Needed: the wheel through which a servo motor drives the reducer that rolls a robot's forearm. It sits on the reducer's hollow input shaft.

- Shaft: 49.98 mm in diameter. A snap-ring groove begins 11 mm from the shoulder.
- Key in the shaft: 6 mm wide, 10 mm long with round ends, 2.5 mm proud.
- The shaft's own bearing must not be loaded by pressing.
- Mating pinion: module 1.5, 34 teeth, 13 mm wide, 20° pressure angle, at a centre distance of 91.5 mm.
- The wheel enters its case through a 140 mm bore.
- Torque on the wheel: 27 N m at peak, in both directions.
- Speed: up to 1,160 rpm, in grease.
- Backlash of the pair: 0.1 mm.
- Quantity: 800 a year.

A press fit is ruled out by the shaft's bearing, so the bore is 50 mm and the wheel slides on by hand with 0.02 mm of play. The key then carries the whole torque: 27 / 0.025 = 1,080 N on 4 x 2.5 mm, or 108 MPa, which tempered 42CrMo4 bears. Anaerobic retaining compound, proof against the grease, fills the play and keeps the seat from fretting as the torque reverses.

The centre distance asks for 2 x 91.5 / 1.5 - 34 = 88 teeth. Over the tips that is 135 mm, which leaves 2.5 mm all round in the case's bore. The wheel is 11 mm thick to fill the space between shoulder and snap ring. The pinion is wider, so the full width works.

It is a plain disc without a hub or lightening holes, so both faces are turned flat. The teeth are finish-hobbed and thinned by 0.05 mm for half the backlash. Gas nitriding, with the bore and keyway masked, then hardens only their skin. It needs no quench and hardly moves the disc. Induction would harden teeth of this size right through.

The part in CadQuery (millimetres):

```python
"""Roll gear."""

import math
import cadquery as cq


def polar(radius, angle):
    return radius * math.cos(math.radians(angle)), radius * math.sin(math.radians(angle))


LEAD_IN = 0.5
BACKLASH = 0.05
KEY_SEAT = {4: (4, 2.5), 6: (6, 3.5), 10: (8, 5)}                   # DIN 6885: height, depth in the shaft
ROLL_GEAR = (1.5, 88, 11, 50, 6)                        # module, teeth, width, bore, key


def tooth_angle(module, pitch, radius, backlash):
    """Half the angle that a 20 degree involute tooth takes at a radius."""
    def involute(r):
        pressure = math.acos(min(1, pitch * math.cos(math.radians(20)) / r))
        return math.tan(pressure) - pressure
    return math.degrees((math.pi * module / 2 - backlash) / 2 / pitch + involute(pitch) - involute(radius))


def flank(module, pitch, backlash, top=1.0):
    """One side of a tooth that stands on +x, as (radius, angle): the root's corner, then three points of the involute."""
    def side(rise, outward=0.0):
        radius = pitch + rise * module
        return radius, tooth_angle(module, pitch, radius, backlash) + math.degrees(outward * module / pitch)
    return side(-1.25, 0.15), side(-0.9), side(0), side(top)


def toothed(module, teeth):
    points = flank(module, module * teeth / 2, BACKLASH)
    step = 360 / teeth
    root_radius, root_angle = points[0]
    profile = cq.Workplane("XY").moveTo(*polar(root_radius, root_angle - step))
    for k in range(teeth):
        right = [polar(r, k * step - a) for r, a in points]
        left = [polar(r, k * step + a) for r, a in points]
        profile = (
            profile.lineTo(*right[0])
            .lineTo(*right[1])
            .threePointArc(right[2], right[3])
            .lineTo(*left[3])
            .threePointArc(left[2], left[1])
            .lineTo(*left[0])
        )
    return profile.close()


def keyway_top(bore, key):
    height, depth = KEY_SEAT[key]
    return bore / 2 + height - depth + 0.3


module, teeth, width, bore, key = ROLL_GEAR

keyway = cq.Workplane("XY").box(keyway_top(bore, key), key, width, centered=(False, True, False))

result = (
    toothed(module, teeth)
    .extrude(width)
    .faces(">Z")
    .workplane(origin=(0, 0, 0))
    .hole(bore)
    # the bore's two rims are the only edges centred on the axis
    .edges(cq.selectors.BoxSelector((-1, -1, -1), (1, 1, width + 1)))
    .chamfer(LEAD_IN)
    .cut(keyway)
)
```
